In a syringe loading machine, each open tray bay is lined by upright walls of 3 mm stainless steel 304 sheet whose bottom edge hangs free, where an operator's hand can meet it; this part stiffens that edge and makes it blunt. Measured from the machine's front face, the wall runs back from 3 mm to a flange at 120 mm, and a sensor housing that must not be touched stands against its outer side as far back as 26.5 mm and reaches below the edge. The part may stand up to 15 mm out on either side of the sheet, must take a knock of about 100 N from a tray, is wiped daily, and is needed 24 times a year.

The edge needs width and stiffness, and nothing has to be located on it, so a plain length of 20 mm square bar does the job. It is sawn to 89 mm and has no holes. A plain bar's edges are sharp, and the saw leaves burrs on its ends, where a wiping hand meets them, so all its edges are broken by 0.5 mm before it is welded on.

It starts 28 mm behind the machine's front, which leaves 1.5 mm to the sensor housing, and ends at 117 mm, 3 mm short of the flange and 1 mm into the wall's bend. Set nearly central under the 3 mm sheet, it stands out 8 to 9 mm on each side, so a hand meets a broad face instead of a sheet edge. The bar leaves the wall's edge bare for 25 mm in front, beside the sensor housing, and for 3 mm at the flange; there the sheet's own edge must be broken by 0.5 mm on both faces before the bar is welded on, and the wall's designer is asked for this. The model shows only the bar, so it still lacks this break on the sheet, and until the wall gets it, these 28 mm stay sharp.

Stainless steel 304 matches the wall, so the bar can be TIG-welded to it and wiped like it. Even with 100 N at the end of an 89 mm cantilever, the stress is 8,900 N mm / 1,333 mm³ = 7 MPa. The size comes from the blunt face, not from strength.

The part in build123d (millimetres):

```python
"""Liner foot. y = 0 lies 3 mm behind the machine's front face, where the wall begins; z = 0 is the wall's bottom edge."""

from build123d import *

STRIP = 3
LINER_Y = 120
LINER_FOOT = 20
CURTAIN_W = 15
CURTAIN_Y = 19
CURTAIN_REAR = CURTAIN_Y + CURTAIN_W / 2
FOOT_FRONT = CURTAIN_REAR + 1.5
EDGE_BREAK = 0.5  # on all edges, for the wiping hand


def block(x0, x1, y0, y1, z0, z1, mode=Mode.ADD):
    with Locations((min(x0, x1), min(y0, y1), min(z0, z1))):
        Box(abs(x1 - x0), abs(y1 - y0), abs(z1 - z0), align=Align.MIN, mode=mode)


with BuildPart() as part:
    block(-LINER_FOOT / 2, LINER_FOOT / 2, FOOT_FRONT - STRIP, LINER_Y - 2 * STRIP, -LINER_FOOT, 0)
    chamfer(part.edges(), EDGE_BREAK)

result = part.part
```
